This shaft carries a toy quadcopter's propeller and its driving gear. Heights are from the gear's underside.

- Gear: 2.0 mm bore (+0.065/0), hub 3.8 mm long. It must not slip or pull off.
- Two plain bushes, 2.0 mm bore, at 4.0–7.5 and 20.5–24.0. The shaft goes in from below with the gear already on.
- Propeller sleeve from 24.4; its 2.0 mm bore ends at 35.8 and has a flat 0.63 mm off the axis over the last 3.6 mm. A 1 mm screw crosses it at 29.5, along the flat's normal.
- Below the gear, a fixed stop stands at −0.8.
- 7.2 mN·m peak, 0.62 N of lift, 6,700 rpm, some grit and damp.
- 200,000 a year.

At 200,000 a year I head the shaft from stainless 304 wire, then knurl, cross-drill and grind it. The head, 3.0 mm across and 0.5 thick, sits under the gear and carries the lift, so the press fit only has to hold torque.

The knurl is 2.1 mm across and 3.3 mm long. It stays inside the gear's hub and ends before the lower bush. Everything above it is ground to 1.97 mm, so the shaft slides up through both bushes with 0.03 mm of play.

The last 4.5 mm has a flat 0.6 mm off the axis, which drives the propeller. On the bore's 3.6 mm flat the peak pressure is 3 × 7.2/(3.6 × 0.78²) = 10 MPa, which a plastic sleeve can bear. The cross hole is 1.05 mm, so the screw passes freely and bites only in the sleeve. A 0.3 mm chamfer leads the end in.

The part in build123d (millimetres):

```python
"""Rotor shaft. From under its head's shoulder: knurl for the gear, ground journal, cross hole and flat for the propeller."""

from build123d import *

PLAY = 0.03
LEAD_IN = 0.3
GEAR_Z = -7.2
SHAFT_D = 2.0
SHAFT_L = 35.8
FLAT_Y = 0.6
FLAT_L = 4.5
SHAFT_HEAD_D = 3.0
SHAFT_HEAD_H = 0.5
SHAFT_HEAD_EDGE = 0.2
KNURL_D = 2.1
KNURL_L = 3.3
CROSS_Z = 22.3
CROSS_HOLE_D = 1.05


def half_section(points):
    """A closed outline of (radius, height) points, to revolve about z."""
    with BuildSketch(Plane.XZ) as section:
        with BuildLine():
            Polyline(points, close=True)
        make_face()
    return section.sketch


journal = (SHAFT_D - PLAY) / 2
with BuildPart() as shaft:
    revolve(half_section([(0, -SHAFT_HEAD_H), (SHAFT_HEAD_D / 2, -SHAFT_HEAD_H), (SHAFT_HEAD_D / 2, 0), (KNURL_D / 2, 0), (KNURL_D / 2, KNURL_L), (journal, KNURL_L + LEAD_IN),
                          (journal, SHAFT_L - LEAD_IN), (journal - LEAD_IN, SHAFT_L), (0, SHAFT_L)]))
    chamfer(shaft.edges().filter_by(GeomType.CIRCLE).group_by(Axis.Z)[0], SHAFT_HEAD_EDGE)
    with Locations(Location((0, 0, CROSS_Z - GEAR_Z), (90, 0, 0))):
        Cylinder(CROSS_HOLE_D / 2, 2 * SHAFT_D, mode=Mode.SUBTRACT)
    with Locations((0, FLAT_Y, SHAFT_L)):
        Box(SHAFT_D, SHAFT_D, FLAT_L, align=(Align.CENTER, Align.MIN, Align.MAX), mode=Mode.SUBTRACT)

result = shaft.part
```
